Background: a bulkhead separates a robot's dry battery bay from its motor space. Leads must pass it with their lugs and plugs already fitted. Datum: centre of the opening; x across, y up, in mm.
- The bulkhead is two slotted profiles with a 40 mm high opening between them, 236 wide between side plates. Slots for M5 nuts run along x at y ±30.
- A bought split cable entry, 120 × 40, seals round the leads. It is centred at x 12 and held by two M5 screws 106 apart. Its gasket needs a flat face.
- The leads spread over 77 mm; their plugs and lugs are up to 22 mm high.
- Splashed water on the motor side.
- 50 a year.

The part closes the opening and gives the cable entry a flat seat. A plate 234 × 84 mm does both, with a seal all round: it leaves 1 mm to each side plate and laps 22 mm over each profile, past the slots. Four 5.5 mm holes at x ±100, y ±30 take screws into slot nuts, so the profiles need no drilling. Bare, the plate wouldn't keep splashes out of the battery bay: beside each side plate a slit 1 mm wide and 40 mm high would stay open, and the laps would have no gasket. So a self-adhesive strip of closed-cell EPDM foam, 5 × 2 mm and 78 mm long, is stuck on each end of the plate, and the side plates squeeze it to 1 mm. It is foam because the outer side plate goes on last, when its slit is out of reach, and comes off again for repairs. The laps are bedded in neutral-cure silicone: a bead between the opening and each slot, which runs on behind the strips.

The window is 86 × 24 mm with 4 mm corners, centred at x 12. Finished lugs and plugs go through it, and the split entry is then closed round their leads. The entry's frame still laps the window by 8 mm above and below.

Its two screws go into M5 threads in the plate itself, so that nobody has to hold nuts on its far side. This sets the thickness: 4.76 mm gives six turns, 3 mm fewer than four. Laser-cut 5052 aluminium is light and doesn't rust, so it stays uncoated.

The model, in CadQuery:

```python
"""Gland plate. x runs outward. Lugs and plugs pass its window, and a split frame then closes round their leads."""

import cadquery as cq

LEFT = -1
RIGHT = 1
SIDES = (LEFT, RIGHT)
CLEAR = {3: 3.4, 4: 4.5, 5: 5.5, 6: 6.6, 8: 9, 10: 11}
PLATE, SPAN = 3.04, 236
U_MID = PLATE + SPAN / 2
TRAY = 4.76
GLAND_PLATE_SIZE = (234, 84)  # a foam strip on each end fills the 1 mm to the side plate
ENTRY_U = 133
ENTRY_WINDOW = (86, 24)
ENTRY_SCREWS = [(s * 53, 0) for s in SIDES]
GLAND_PLATE_SCREWS = [(a * 100, b * 30) for a in SIDES for b in SIDES]


def shifted(points, by):
    return [(x + by[0], y + by[1]) for x, y in points]


GLAND_THREADS = shifted(ENTRY_SCREWS, (ENTRY_U - U_MID, 0))

window = (
    cq.Workplane("XY")
    .center(ENTRY_U - U_MID, 0)
    .rect(*ENTRY_WINDOW)
    .extrude(TRAY)
    .edges("|Z")
    .fillet(4)
)

result = (
    cq.Workplane("XY")
    .rect(*GLAND_PLATE_SIZE)
    .extrude(TRAY)
    .edges("|Z")
    .fillet(3)
    .cut(window)
    .cut(cq.Workplane("XY").pushPoints(GLAND_PLATE_SCREWS).circle(CLEAR[5] / 2).extrude(TRAY))
    .cut(cq.Workplane("XY").pushPoints(GLAND_THREADS).circle(5 / 2).extrude(TRAY))
)
```
